At the top of a syringe pump, a bar must tie two 7 mm guide rods to the pump's column and hold them parallel while a yoke slides on them. With x from the pump's middle, y rearward from the rods' plane and z from the manifold below, the rods stand at x ±69, end at z 194 and have M4 threads in their tops; the column's front face is at y 16, and two M4 cap screws at (±11, z 201) run through bar and column into a plate behind. The yoke rises to z 174, a cover leaves room up to z 210 and forward to y −10, and a stalled drive pushes the rod tops to front or rear with about 115 N in all; 120 bars are needed a year.

Alignment matters here, not strength. Each rod pushes with 58 N at 58 mm from the nearest screw, and the 20 × 24 mm section sees about 2 MPa. The bar is milled from 6061-T6 and black anodised, with both rod seats cut in one set-up so that the yoke does not bind.

It is 151 mm long, which leaves 3 mm of wall outside each rod. Its underside at z 187 stays 13 mm above the yoke, and its top at z 207 stays 3 mm under the cover.

The seats are 7 mm deep with a small lead-in. Countersunk M4 screws from above draw each rod up and finish flush. The two column screws sit in counterbores 5 mm deep, so that no head stands out toward the cover. The 24 mm depth fills the space from the column's face to y −8.

The part in CadQuery (millimetres):

```python
"""Narrow crossbar."""

import cadquery as cq

METRIC = {2: (0.4, 2.2, 4.3, 4.4), 3: (0.5, 3.4, 6, 6.72), 4: (0.7, 4.5, 8, 8.96), 5: (0.8, 5.5, 10, 11.2)}
LEAD_IN = 0.4
SHORT = dict(rods=69)
COLUMN_Y = 16
TOP_SCREW_Z = 201
TOP_SCREWS = [(x, 0) for x in (-11, 11)]
CROSSBAR_Z, CROSSBAR_FRONT = (187, 207), -8
ROD_D, ROD_L, ROD_SEAT, LEG_HALF = 7, 208, 14, 6.5


def rods(build):
    return [(x, 0) for x in (-build["rods"], build["rods"])]


build = SHORT
_, clear, wide, head = METRIC[4]

bar = (
    cq.Workplane("XY", origin=(0, CROSSBAR_FRONT, CROSSBAR_Z[0]))
    .box(
        2 * (build["rods"] + LEG_HALF),
        COLUMN_Y - CROSSBAR_FRONT,
        CROSSBAR_Z[1] - CROSSBAR_Z[0],
        centered=(True, False, False),
    )
)

# Bores with a lead-in
bar = (
    bar.faces("<Z")
    .workplane(origin=(0, 0, 0))
    .pushPoints(rods(build))
    .hole(ROD_D, ROD_L - ROD_SEAT - CROSSBAR_Z[0])
    .faces("<Z")
    .edges("%CIRCLE")
    .chamfer(LEAD_IN)
)

# Countersunk rod screws
bar = (
    bar.faces(">Z")
    .workplane(origin=(0, 0, 0))
    .pushPoints(rods(build))
    .cskHole(clear, head, 90)
)

# Counterbored top screws
bar = (
    bar.faces("<Y")
    .workplane(origin=(0, 0, TOP_SCREW_Z))
    .pushPoints(TOP_SCREWS)
    .cboreHole(clear, wide, 5)
)

result = bar
```
